- Closes the tip of a dispenser's outlet pipe between uses, against drips and drying.
- Pipe: fluoropolymer, 5 mm outside, 3.5 mm bore, pointing down. Its last 16 mm are free below a guide.
- A strap keeps the cap from getting lost. Its eye is 1 mm thick with a 6.7 mm hole, and must stay on when the cap is pulled.
- Pulled off and pushed on with two fingers, at about 15 N.
- If someone pumps with the cap on, 2 bar acts on the pipe's end.
- Drips of water, ethanol and acids; steam at 121 °C.
- 5,000 a year.

The pipe is smooth and slippery, with nothing to snap onto, so the cap holds by a wedge. Its bore narrows by 1 mm in 16. Measured from the middle of the flange at its mouth, a 5 mm pipe first touches 4.4 mm in and is meant to stop at 6 mm, where the squeeze is 0.1 mm. The floor lies 3 mm further on, so the wedge closes first, with 0.19 mm on the diameter in hand for wear.

At 2 bar the thrust on the pipe's 5 mm end is 0.2 × 19.6 = 3.9 N, well under the intended 15 N. That pull-off force still has to be tested.

The outside is 6.8 mm, a light press in the strap's eye. A 7.6 mm flange at the mouth keeps the eye from slipping off upwards. The cap is 10 mm long below the flange's middle and covers about 6 mm of the free pipe.

Polypropylene is moulded in a simple tool parted under the flange. Its resistance is lower than the pipe's, which I accept for drips.

The part in build123d (millimetres):

```python
"""Nozzle cap. Its tapered bore wedges on the pipe, well before the pipe meets the floor."""

from build123d import *

PRESS = 0.1
TUBE_D = 5
TIP_CAP_D = 6.8
TIP_CAP_L = 10
TIP_CAP_DEPTH = 6
STRAP_T = 1


def outline(*corners, plane=Plane.XZ):
    """A face through corners (u, v), or (u, v, radius) where one is rounded."""
    with BuildSketch(plane) as sketch:
        Polygon(*[c[:2] for c in corners], align=None)
        for u, v, radius in (c for c in corners if len(c) == 3):
            fillet(sketch.vertices().sort_by_distance((u, v, 0))[0], radius)
    return sketch.sketch


r = TIP_CAP_D / 2
bore = lambda depth: ((TUBE_D - PRESS) / 2 + (TIP_CAP_DEPTH - depth) / 32, -depth)
with BuildPart() as part:
    revolve(outline((0, -TIP_CAP_L), (r - 0.15, -TIP_CAP_L, 0.5), (r, -STRAP_T - 0.4), (r, -0.4), (r + 0.4, -0.4), (r + 0.4, 0.4), (r - 0.4, 0.4), bore(0.4),
                    bore(TIP_CAP_L - 1), (0, 1 - TIP_CAP_L)))

result = part.part
```
